We need the gripping surface for the palm of a robot hand, 200 a year. It lies in a recess 0.3 mm deep in a flat nylon cover whose face is at y = 11. The recess's corners, as x, z and radius in mm from the wrist's centre, are: (-11, 113.7), (-37, 113.7), (-37, 128, 5), (-23.5, 131, 6), (-18, 134.2, 4), (-6, 134.2, 4), (-1, 130.6, 5), (13, 129, 4), (18, 123, 6), (32, 121, 5), (32.5, 84, 40), (25, 55, 6), (-28, 55, 4), (-31, 66.8), (-11, 66.8).

The notch on the thumb's side holds the flange of a soft boot, which stands 0.7 mm above the cover. Four screw holes of 4.3 mm lie under the pad, so it must come off for service. Objects are pressed on it with up to 294 N, and must not slide along the fingers' direction.

The pad must grip, cover the screws and still peel off, so it is a thin rubber sheet with a flat back for transfer tape. It fills the recess outline. At 1 mm thick, its face stands 0.7 mm above the cover, level with the boot's flange, so neither edge catches.

Seventeen ribs run across the palm, square to the direction in which objects slide. They are 1 mm wide, 0.5 mm high and 4.3 mm apart. Each waves by 0.55 mm to either side, so it also resists sideways slip, and ends in a 1.5 mm bead. A rim 1 mm wide and 0.4 mm high follows the edge, and is left out beside the boot.

Everything rises from one flat back, so a plain two-part press mould parted there makes it without slides.

The part in CadQuery (millimetres):

```python
"""Palm pad."""

import math
import cadquery as cq

PALM_FRONT = 11
PALM_PAD = [(-11, 113.7), (-37, 113.7), (-37, 128, 5), (-23.5, 131, 6), (-18, 134.2, 4), (-6, 134.2, 4), (-1, 130.6, 5), (13, 129, 4), (18, 123, 6), (32, 121, 5),
            (32.5, 84, 40), (25, 55, 6), (-28, 55, 4), (-31, 66.8), (-11, 66.8)]
PALM_PAD_T, PALM_PAD_SINK, PAD_RIM_W, PAD_RIM_H = 1, 0.3, 1, 0.4
RIB_START, RIB_PITCH, RIB_WAVE, RIB_SWAY, RIB_W, RIB_H, RIB_BEAD = 58.2, 4.3, 7.6, 0.55, 1, 0.5, 1.5
RIBS = [(-25, 21), (-26, 24), (-10, 25), (-10, 26), (-8, 27), (-8, 28), *[(-8, 29)] * 6, (-6, 29), (-10, 29), (-34, 28), (-34, 14), (-22, 1)]  # x from and to
FLANGE_Z = (67, 113.5)


def outline(corners):
    """A polygon; a third number rounds that corner."""
    sketch = cq.Sketch().polygon([c[:2] for c in corners + corners[:1]])
    for corner in corners:
        if len(corner) > 2:
            nearest = cq.selectors.NearestToPointSelector((*corner[:2], 0))
            sketch = sketch.reset().vertices(nearest).fillet(corner[2])
    return sketch.reset()


def plane_at(y):
    """A workplane in (x, z); negative extrusions go along +y."""
    return cq.Workplane("XZ", origin=(0, y, 0))


def wave(points, width, y, height):
    """A rib that follows a smooth line."""
    upper = [(u, v + width / 2) for u, v in points]
    lower = [(u, v - width / 2) for u, v in points]
    return (
        plane_at(y)
        .spline(upper)
        .lineTo(*lower[-1])
        .spline(lower[::-1])
        .close()
        .extrude(-height)
    )


top = PALM_FRONT - PALM_PAD_SINK + PALM_PAD_T
pad = plane_at(top - PALM_PAD_T).placeSketch(outline(PALM_PAD)).extrude(-PALM_PAD_T)

for row, (start, end) in enumerate(RIBS):
    z = RIB_START + row * RIB_PITCH
    steps = range(math.ceil(start / RIB_WAVE * 4), math.floor(end / RIB_WAVE * 4) + 1)
    line = [(k * RIB_WAVE / 4, z + RIB_SWAY * math.sin(k * math.pi / 2)) for k in steps]
    beads = plane_at(top).pushPoints([line[0], line[-1]]).circle(RIB_BEAD / 2).extrude(-RIB_H)
    pad = pad.union(wave(line, RIB_W, top, RIB_H).union(beads))

rim = (
    outline(PALM_PAD)
    .wires()
    .offset(-PAD_RIM_W, mode="s")
    .reset()
    .push([(-20, sum(FLANGE_Z) / 2)])
    .rect(40, FLANGE_Z[1] - FLANGE_Z[0] + 2 * 1.5, mode="s")
    .reset()
)
pad = pad.union(plane_at(top).placeSketch(rim).extrude(-PAD_RIM_H))

result = pad
```
